A servo keeps a drone's camera level by turning a large hoop, and your pinion goes on the servo. The hoop is anodised aluminium, 7.5 mm thick, with teeth cut as a 230-tooth wheel of module 1 and 20° pressure angle. It must roll 30° each way, and the servo turns 200° in all.

The servo's horn is 20 mm across, with a 7.95 mm centring spigot 2.4 mm high and two M3 threads on a 14 mm circle. Its face lies 2.5 mm from the hoop's middle plane. The servo sits straight above the hoop's axis, and its height will follow your tooth number, but nothing may rise past the hub's underside, 193 mm above that axis. Stall torque is 0.29 N m; we want as much of it at the hoop as the travel allows. No grease, because of dust. One per craft, 300 a year.

Two limits fix the tooth number. Sixty degrees of roll within 200° of servo travel needs at least 230 × 60/200 = 69 teeth. The hub caps it too: with N teeth the rim's top is 116 + N mm above the hoop's axis, so N must stay below 77. I take 72. That uses 192° of travel, gives a ratio of 3.19 and leaves 5 mm under the hub.

Acetal runs dry against anodised aluminium. The tooth force is only 0.29 N m / 0.036 m = 8 N, so a 5 mm face is plenty, and on this horn it lies centred on the hoop's thickness. The blank is routed from sheet, the bore reamed and the teeth hobbed, which needs no mould for 300 a year.

The 8 mm bore centres on the horn's spigot and two 3.2 mm holes take its screws. Six 16 mm holes lighten the web and leave 4.7 mm under the teeth.

The model, in CadQuery:

```python
"""Roll pinion."""

import math
import cadquery as cq

M3_CLOSE = 3.2
MODULE, PRESSURE_ANGLE, BACKLASH = 1, 20, 0.04
ROLL_TEETH = 72
PINION_T, PINION_BORE, PINION_PORTS, PINION_PORT_D, PINION_PORT_R = 5, 8, 6, 16, 22
HORN_PCD = 14


def tan(degrees):
    return math.tan(math.radians(degrees))


def polar(radius, degrees):
    return radius * math.cos(math.radians(degrees)), radius * math.sin(math.radians(degrees))


def gear_outline(teeth):
    """Involute spur teeth, one centred on +X."""
    pitch_r, step = MODULE * teeth / 2, 360 / teeth
    base_r, root_r, tip_r = pitch_r * math.cos(math.radians(PRESSURE_ANGLE)), pitch_r - 1.25 * MODULE, pitch_r + MODULE

    def half_angle(r):
        roll = math.acos(min(1, base_r / r))
        return math.degrees((math.pi * MODULE / 2 - BACKLASH) / (2 * pitch_r) + tan(PRESSURE_ANGLE) - math.radians(PRESSURE_ANGLE) - math.tan(roll) + roll)

    def flank(centre, side):
        return [polar(r, centre + side * half_angle(r)) for r in (root_r, pitch_r, tip_r)]

    outline = cq.Workplane("XY").moveTo(*flank(0, -1)[0])
    for k in range(teeth):
        rising, falling = flank(step * k, -1), flank(step * k, 1)[::-1]
        if k:
            outline = outline.lineTo(*rising[0])
        outline = (
            outline.threePointArc(rising[1], rising[2])
            .lineTo(*falling[0])
            .threePointArc(falling[1], falling[2])
        )
    return outline.close()


result = (
    gear_outline(ROLL_TEETH)
    .extrude(PINION_T)
    .faces(">Z")
    .workplane(origin=(0, 0, 0))
    .hole(PINION_BORE)
    .polarArray(HORN_PCD / 2, 0, 360, 2)
    .hole(M3_CLOSE)
    .polarArray(PINION_PORT_R, 0, 360, PINION_PORTS)
    .hole(PINION_PORT_D)
)
```
